A robot's head turns on a hollow spindle, and this gear drives it; 300 a year.

Height zero is the top of the upper bearing's inner ring, 28.8 mm outside. The spindle is 24.98 mm in diameter. Its shoulder rests on the gear at 25.2 mm and passes the head's 1.7 kg down to the ring. A flat on the spindle, 11.8 mm from the axis, is centred at 20.2 mm for an M5 set screw.

The pinion has 40 teeth, module 1, 20°, thinned by 0.15 mm. Its axis is 50.3 mm away and its teeth run from 9.2 to 15.2 mm. The servo behind it stalls at 3 N m.

A fixed ring with a 32 mm bore reaches up to 3.2 mm; its screw heads reach 5.4 mm, outside radius 24.2 mm. A slot in it at radius 20.5 mm stops a 3 mm dowel, 12 mm long, which the gear must carry down to 1.2 mm. With the head straight, the spindle's flat faces the rear and the middle of the slot is on the robot's right, 90° from it.

The centre distance and the pinion leave room for 60 teeth of module 1, and the extra 0.3 mm keeps tips 0.55 mm off the roots. The stalled servo gives 3 x 60 / 40 = 4.5 N m, so 150 N on a tooth. Over a 6 mm face that is about 60 MPa, which 6061-T6 bears. The blank is turned, hobbed, drilled in a jig and anodised.

The steps follow the neighbours. A 28.5 mm boss stands on the inner ring and passes the fixed bore. Above it a 47 mm disc clears the ring by 1 mm and stays inside the screw heads. It leaves 1.5 mm of metal outside the dowel, which is pressed 9 mm deep into a reamed hole. The toothed rim overhangs the screw heads by 3.8 mm.

On top, a 38 mm hub gives the M5 set screw 6.5 mm of thread and carries the spindle's shoulder.

The model, in CadQuery:

```python
"""Neck gear. The top of the bearing's inner ring, the brief's height zero, is at z = 5.8 here; the robot faces -y."""

import math
import cadquery as cq

LEAD_IN = 0.5
PIN_HOLE_UNDERSIZE = 0.01
FLANGE_T = 6
NECK_PIN_R = 20.5
NECK_PIN_D = 3
PIN_SEAT_Z = 10
MODULE = 1
GEAR_TEETH = 60
BACKLASH = 0.15
GEAR_Z = 15
GEAR_W = 6
GEAR_TOP = 31
NECK_GEAR = [(28.5, FLANGE_T - 0.2, PIN_SEAT_Z), (47, PIN_SEAT_Z, GEAR_Z), (MODULE * (GEAR_TEETH + 2), GEAR_Z, GEAR_Z + GEAR_W),
             (38, GEAR_Z + GEAR_W, GEAR_TOP)], [(25, FLANGE_T - 0.2, GEAR_TOP)]
SPINDLE_FLATS = [(11.8, 26), (12.8, 81)]


def turned_side(steps, outward, lead_in=LEAD_IN):
    """The line (radius, z) of a row of turned steps, with a lead-in on every edge that stands out."""
    line = []
    for k, (diameter, start, end) in enumerate(steps):
        cuts = [lead_in * (not 0 <= n < len(steps) or outward * (diameter - steps[n][0]) > 2.5 * lead_in) for n in (k - 1, k + 1)]
        r = diameter / 2
        line += [(r - outward * cuts[0], start), (r, start + cuts[0]), (r, end - cuts[1]), (r - outward * cuts[1], end)]
    return list(dict.fromkeys(line))


def turned(sizes):
    """The half section of a turned piece."""
    outside, inside = sizes
    return cq.Workplane("XZ").polyline(turned_side(outside, 1) + turned_side(inside, -1)[::-1]).close()


def gear_outline(teeth):
    """Involute teeth of 20 degrees, the first on +x."""
    pitch = MODULE * teeth / 2
    base, root, tip = pitch * math.cos(math.radians(20)), pitch - 1.25 * MODULE, pitch + MODULE

    def flank(tooth, side, r):
        roll = [math.tan(a) - a for a in (math.acos(min(base / radius, 1)) for radius in (pitch, r))]
        angle = 2 * math.pi * tooth / teeth + side * ((math.pi * MODULE / 2 - BACKLASH) / (2 * pitch) + roll[0] - roll[1])
        return r * math.cos(angle), r * math.sin(angle)

    outline = cq.Workplane("XY").moveTo(*flank(0, -1, root))
    for k in range(teeth):
        if k:
            outline = outline.lineTo(*flank(k, -1, root))
        outline = (
            outline.threePointArc(flank(k, -1, pitch), flank(k, -1, tip))
            .lineTo(*flank(k, 1, tip))
            .threePointArc(flank(k, 1, pitch), flank(k, 1, root))
        )
    return outline.close()


gear = turned(NECK_GEAR).revolve(360, (0, 0, 0), (0, 1, 0))
gear = gear.intersect(gear_outline(GEAR_TEETH).extrude(GEAR_TOP + 1))

# tapped through the collar, from the back
screw_hole = cq.Workplane("XZ", origin=(0, 19 + 1, SPINDLE_FLATS[0][1])).circle(5 / 2).extrude(9 + 1)

# reamed, from below
pin_hole = (
    cq.Workplane("XY", origin=(-NECK_PIN_R, 0, PIN_SEAT_Z - 1))
    .circle((NECK_PIN_D - PIN_HOLE_UNDERSIZE) / 2)
    .extrude(9.5 + 1)
)

result = gear.cut(screw_hole).cut(pin_hole)
```
